Under the deck of a wire trolley shelf, three lengthwise members tie the thin cross wires together, so that a small heavy item isn't left to the two wires it stands on. Design that member.

From the shelf's centre, it passes under two 7 mm steel end rails with axes at 378.5 mm either way. The 3.8 mm deck wires cross on top of it every 20.5 mm. Nothing may reach beyond 384.7 mm, the outer line of the shelf's corners.

Two cases to check, separately:
- a 5 kg jar at mid-length, with this member carrying all of it
- the shelf evenly full, when the deck sags up to 11 mm and this member follows

The steel shelf is welded up, then finished as a whole for damp kitchens. Yearly quantity: 36,000.

The jar settles the thickness. Taken as 50 N in the middle of a 757 mm span, it bends a 7 mm wire to 50 x 757 / 4 / 33.7 = 281 MPa. S355 wire carries that, but a 6 mm wire would reach 446 MPa and yield. Following an 11 mm sag costs about 140 MPa, so the full shelf is the milder case.

The member is straight round wire, cut to length and resistance welded to the deck wires and end rails. It is chrome plated with the shelf.

It is 767 mm long, so each end runs 5 mm past the end rail's axis. The weld there is about 6 mm across and needs full wire under all of it. The ends still stop at 383.5 mm, inside the corner line. They are chamfered 0.5 mm.

The model, in CadQuery:

```python
"""Support."""

import cadquery as cq

SPAN_X = 735
SUPPORT_D = 7
RAIL_OUT = 11
SUPPORT_PAST = 5  # beyond the end rail's axis, so that the whole weld lies on full wire
WIRE_END = 0.5  # chamfer on the free ends that fingers meet
SUPPORT_L = SPAN_X + 2 * (RAIL_OUT + SUPPORT_PAST)
d = SUPPORT_D
length = SUPPORT_L

result = (
    cq.Workplane("YZ")
    .circle(d / 2)
    .extrude(length / 2, both=True)
    .faces("<X or >X")
    .edges()
    .chamfer(WIRE_END)
)
```
